We need 800 a year of the sliding piece that takes a ball nut's thrust, 413 N at peak, to the push rod of a robot finger, in an 8.0 mm bore in aluminium 7075. Heights count from the nut's shoulder at the bottom of its 19.5 mm travel: the nut has an M6 x 0.5 spigot 3.5 mm high, the 4 mm screw reaches up to 19.7, and the bore ends at 44.6, which the piece mustn't pass. The rod's ball is 3.2 mm wide on a 2 mm cross pin, its eye has a radius of 2.6 mm, and it leans up to 46 degrees in the plane square to that pin; the pin's end runs in a 2.1 mm keyway and stops rotation, and 120 degrees round from there a sensor strip reads a 2 x 0.5 mm magnet between heights 6.6 and 27.6.

At 46 degrees the side force, 413 x tan 46 = 428 N, is as large as the thrust, so this is a bearing as much as a strut. Phosphor bronze is a bearing metal and runs greased; the aluminium bore's wear is to be tested. I turn it to 7.95 mm, 0.05 under the bore, then mill the slot and drill across.

The screw needs a hollow of 4.4 mm. Its tip at 19.7 and the eye's radius of 2.6 put the cross pin at 22.4. The top, at 24.7, then stays 0.4 mm inside the bore at full travel.

The slot is 3.3 mm wide for the ball; at the pin the wider hollow leaves cheeks of 1.8 mm. The pin is pressed in, 8 mm long, and stands out 0.9 mm on one side as the key, so the other cheek holds only about 1.0 mm of it; half of the rod's 594 N makes about 150 MPa there. The magnet's seat is at 7.4, in the middle of the 6.6 to 8.1 that keeps it on the strip over the whole travel.

CAD program (OpenSCAD, mm):

```openscad
// Long piston.

$fn = 96;

PIN_PRESS = 1.98;  // reamed hole that grips a pin
SIDE_PLAY = 0.05;
LEAD_IN = 0.3;
GLUE_GAP = 0.05;
BALL_W = 3.2;
FINE_PITCH = 0.5;
SPIGOT_D = 6.0;
SPIGOT_L = 3.5;
SPIGOT_ROOM = 0.8;
PISTON_D = 7.95;
LONG_PISTON_EYE = 22.4;
PISTON_NOSE = 2.3;
PISTON_HOLLOW = 4.4;
PISTON_CHAMFER = 0.8;
PISTON_SLOT = 5.3;
MAGNET_D = 2.0;
MAGNET_SEAT = 0.7;
REAR_MAGNET = [15.0, 120];  // drop below the eye, angle
eps = 0.01;

// Revolves a profile of [diameter, z] about the z axis.
module turned(profile) {
    rotate_extrude()
        polygon([for (p = profile) [p[0] / 2, p[1]]]);
}

module pin_hole(z, d, reach = 12) {
    translate([0, 0, z])
        rotate([0, 90, 0])
            cylinder(d = d, h = 2 * reach, center = true);
}

// A tube that stands on the ball nut, with a clevis at its far end.
module piston(d, spigot, hollow, eye, slot_w, slot_depth, pin_d, magnet_z, magnet_angle) {
    top = eye + PISTON_NOSE;
    thread = SPIGOT_L + SPIGOT_ROOM;
    core = spigot - FINE_PITCH;

    difference() {
        turned([
            [spigot, 0],
            [d - 2 * LEAD_IN, 0],
            [d, LEAD_IN],
            [d, top - PISTON_CHAMFER],
            [d - 2 * PISTON_CHAMFER, top],
            [hollow, top],
            [hollow, thread + 1 + 0.3 * (core - hollow)],
            [core, thread + 1],
            [core, thread],
            [spigot, thread]
        ]);

        // clevis slot
        translate([-slot_w / 2, -5, top - slot_depth])
            cube([slot_w, 10, slot_depth + eps]);

        pin_hole(eye, pin_d);

        // magnet pocket
        rotate([0, 0, magnet_angle])
            translate([d / 2 - MAGNET_SEAT, 0, magnet_z])
                rotate([0, 90, 0])
                    cylinder(d = MAGNET_D + GLUE_GAP, h = 2);
    }
}

module finger_piston(eye, magnet_drop, magnet_angle) {
    piston(PISTON_D, SPIGOT_D, PISTON_HOLLOW, eye, BALL_W + 2 * SIDE_PLAY,
           PISTON_SLOT, PIN_PRESS, eye - magnet_drop, magnet_angle);
}

finger_piston(LONG_PISTON_EYE, REAR_MAGNET[0], REAR_MAGNET[1]);
```
